- Purpose: takes torque from a chain wheel inside a tracked robot's hull to the track sprocket outside.
- Positions are distances from the robot's middle, along the shaft.
- Chain wheel: bore 35 mm, 176 to 221.5 mm; the chain pulls at 181 mm.
- Two bearing units, bore 35 mm: inner rings at 221.5 to 264.4 mm and 305.5 to 348.4 mm.
- Sprocket hub: bore 35 mm, 370 to 430 mm; the track pulls at 400 mm.
- Both wheels have keyways for 10 × 8 mm parallel keys and must be held endways.
- Torque: 78 N m steady, 230 N m peak, at 73 rpm, both ways. Peak pulls are 3.5 kN from the chain and 2.7 kN from the track.
- The outer end is exposed to water and grit.
- 20 shafts a year.

Chain pull sets the worst bending: 3.5 kN × 62 mm to the middle of the inner bearing is 217 N m, or 52 MPa in a 35 mm shaft. Peak torque adds 27 MPa of shear. C45 carries both without heat treatment.

The shaft is turned from both ends to 34.98 mm, so bearings and wheels slide on. A 44 mm collar from 348.4 to 370 mm fills the space between outer bearing and sprocket hub, and locates both.

Each end has a milled keyway, 5 mm deep. The sprocket's key is 56 mm long and the chain wheel's 40 mm; at peak torque their flanks bear 78 and 110 MPa. The shaft stops 0.5 mm short of the sprocket hub's outer face. A washer on the M12 thread in the shaft's end therefore clamps the hub against the collar.

The same would be wrong for the chain wheel. It bears on the inner bearing's ring, which no shoulder backs, so a bolt that clamped it would pull the two bearings toward each other through their balls. A fully tightened M12 bolt pulls with over 30 kN; a ball bearing of this size is rated for about 15 kN at rest. The shaft therefore runs on to 175 mm, 1 mm past the chain wheel's place. The washer at this end seats on the shaft, and shim rings between chain wheel and bearing ring cut the wheel's 1 mm of end play to about 0.2 mm. The bearings sit on welded plates, whose spacing can be out by more than 1 mm. Where no play is left, the wheel's hub must be turned shorter until it has 0.2 mm, or the bolt loads the balls after all. The shims set the wheel about 0.9 mm nearer the robot's middle. That adds under 2% to the bending, and the designer of the chain's pinion is asked to move it by as much.

CAD program (build123d, mm):

```python
"""Drive shaft. z is the distance from the robot's middle."""

from build123d import *

Z = Vector(0, 0, 1)
SIDES = (-1, 1)
PITCH = {3: 0.5, 4: 0.7, 5: 0.8, 6: 1, 8: 1.25, 10: 1.5, 12: 1.75}
LEAD_IN = 0.5
TRACK_X = 400
FRAME_GAP, FRAME_T = 100, 8
FRAME_IN = TRACK_X - FRAME_GAP / 2 - FRAME_T
SHAFT_D = 35
SHAFT_COLLAR_D = 44
SHAFT_X = (175, 429.5)  # the inner washer seats on the shaft, the outer one on the sprocket's hub
SHAFT_THREAD_L = 24
KEY_W = 10
KEY_DEPTH = 5
KEY_LENGTHS = (40, 56)
HUB_L = 60
COLLAR_BACK = 6.4


def at(point, way):
    """A place whose z points along way."""
    return Location(Plane(Vector(point), z_dir=Vector(way)))


def outline(points, radius=0, plane=Plane.XY):
    """A polygon with rounded corners; a third number is a corner's own radius."""
    with BuildSketch(plane) as sketch:
        Polygon(*[point[:2] for point in points], align=None)
        for x, y, r in ((*point, radius)[:3] for point in points):
            if r:
                fillet(sketch.vertices().sort_by_distance((x, y, 0))[0], r)
    return sketch.sketch


def lathe(half_section, mode=Mode.ADD):
    """Revolves (diameter, z) points about z."""
    revolve(outline([(d / 2, z) for d, z in half_section], plane=Plane.XZ), Axis.Z, mode=mode)


def stepped(*steps, edge=LEAD_IN, inside=False):
    """(diameter, z) points of steps (diameter, from, to), with a chamfer at both ends."""
    points, way = [(d, z) for d, start, end in steps for z in (start, end)], 2 * edge if inside else -2 * edge
    (d0, z0), (d1, z1) = points[0], points[-1]
    return [(d0 + way, z0), (d0, z0 + edge), *points[1:-1], (d1, z1 - edge), (d1 + way, z1)] if edge else points


def turned(outside, bore=None):
    """A round body from its outside and its bore, both listed with z rising."""
    lathe(outside + (bore[::-1] if bore else [(0, outside[-1][1]), (0, outside[0][1])]))


def pegs(d, points, way, length, mode=Mode.ADD):
    with Locations(*[at(point, way) for point in points]):
        Cylinder(d / 2, length, align=(Align.CENTER, Align.CENTER, Align.MIN), mode=mode)


def holes(d, points, way, depth):
    pegs(d, points, way, depth, Mode.SUBTRACT)


def tapped(d, points, way, depth):
    """Blind threads, drilled three pitches deeper."""
    holes(d, points, way, depth)
    holes(round(d - PITCH[d] + 0.01, 1), points, way, depth + 3 * PITCH[d])


collar = (FRAME_IN + COLLAR_BACK, TRACK_X - HUB_L / 2)
with BuildPart() as shaft:
    turned(stepped((SHAFT_D - 0.02, SHAFT_X[0], collar[0]), (SHAFT_COLLAR_D, *collar), (SHAFT_D - 0.02, collar[1], SHAFT_X[1]), edge=1))
    for end, length, s in zip(SHAFT_X, KEY_LENGTHS, SIDES):
        with BuildSketch(Plane.YZ.offset(SHAFT_D / 2 - KEY_DEPTH)):
            with Locations((0, end)):
                SlotCenterToCenter(2 * length, KEY_W, 90)
        extrude(amount=SHAFT_D, mode=Mode.SUBTRACT)
        tapped(12, [Z * end], -Z * s, SHAFT_THREAD_L)

result = shaft.part
```
